The height of a slide is read by a fixed vertical sensor tube and a ring magnet that travels along it. This part carries the magnet on the slide.

The datum is the tube's axis, at the magnet's underside with the slide down.
- Tube: 25 mm across; nothing may touch it over 250 mm of travel.
- Magnet: 80 mm across, 9 mm thick, six M6 × 20 screws on a 66 mm circle, put in from above.
- Slide plate: vertical face 119 mm from the axis, 25 mm thick, drilled to suit, reached from behind.
- A fixed cover stands 3 to 6 mm in front of that face; its top edge is at +2 mm.
- A fixed block's top lies at −12 mm.
- A cylinder stands 46 mm to one side.
- Load: the magnet, under 0.2 kg.
- The part must not draw off the magnet's field.
- 40 a year.

The field rules out ordinary steel, and the load is trivial, so the bracket is milled from aluminium 6061-T6.

A 10 mm plate lies under the magnet, with its underside 2 mm above the fixed block. It is 80 mm wide, like the magnet, which leaves 6 mm to the cylinder. Six M6 holes take the magnet's screws. The bore is 32 mm, for 3.5 mm of air all round the tube.

The difficulty is the fixed cover, which stands between bracket and slide when the slide is down. The plate therefore thickens into a block that rises to +26 mm and reaches over the cover. The last 12 mm before the slide is cut away below +6 mm, so it passes 4 mm above the cover's edge.

What remains is a seat 20 mm high and 80 mm wide, with two M8 threads 40 mm apart for screws from behind. The block begins 12 mm outside the magnet, so the magnet drops in from above.

CAD program (CadQuery, mm):

```python
"""Sensor bracket. Carries the ring magnet round the sensor's tube; aluminium, so that it leaves the field alone.

The origin is on the tube's axis, 250 mm below the brief's datum; x points to the slide, z up.
"""

import math
import cadquery as cq

THREAD = {8: (1.25, 6.8)}
SLIDE_X = 202
SENSOR_AT = (83, 23)
SENSOR_D = 25
MAGNET_D = 80
MAGNET_PCD = 66
CARRIER_Z, CARRIER_BLOCK_X, CARRIER_TOP = (240, 250), 135, 276
CARRIER_HEEL, CARRIER_SCREWS = (12, 20), (-20, 20)  # reaches over the back cover


def tap(body, plane, points, size, depth):
    """A blind thread, drilled three pitches deeper."""
    pitch, core = THREAD[size]
    body = body.copyWorkplane(plane).pushPoints(points).hole(size, depth)
    return body.copyWorkplane(plane).pushPoints(points).hole(core, depth + math.ceil(3 * pitch))


CARRIER_BOLTS = [(y, CARRIER_TOP - CARRIER_HEEL[1] / 2) for y in CARRIER_SCREWS]

(z0, z1), r, back = CARRIER_Z, MAGNET_D / 2, SLIDE_X - SENSOR_AT[0]
block = CARRIER_BLOCK_X - SENSOR_AT[0]
heel_x, heel_z = back - CARRIER_HEEL[0], CARRIER_TOP - CARRIER_HEEL[1]

arm = (
    cq.Workplane("XZ")
    .polyline([
        (0, z0), (heel_x, z0), (heel_x, heel_z), (back, heel_z),
        (back, CARRIER_TOP), (block, CARRIER_TOP), (block, z1), (0, z1),
    ])
    .close()
    .extrude(MAGNET_D / 2, both=True)
)
part = cq.Workplane("XY", origin=(0, 0, z0)).circle(r).extrude(z1 - z0).union(arm)

top = cq.Workplane("XY", origin=(0, 0, z1))
part = part.copyWorkplane(top).hole(SENSOR_D + 7, z1 - z0)
part = part.copyWorkplane(top).polarArray(MAGNET_PCD / 2, 30, 360, 6).hole(6, z1 - z0)
part = tap(part, cq.Workplane("YZ", origin=(back, 0, 0)), CARRIER_BOLTS, 8, 18)

result = part
```
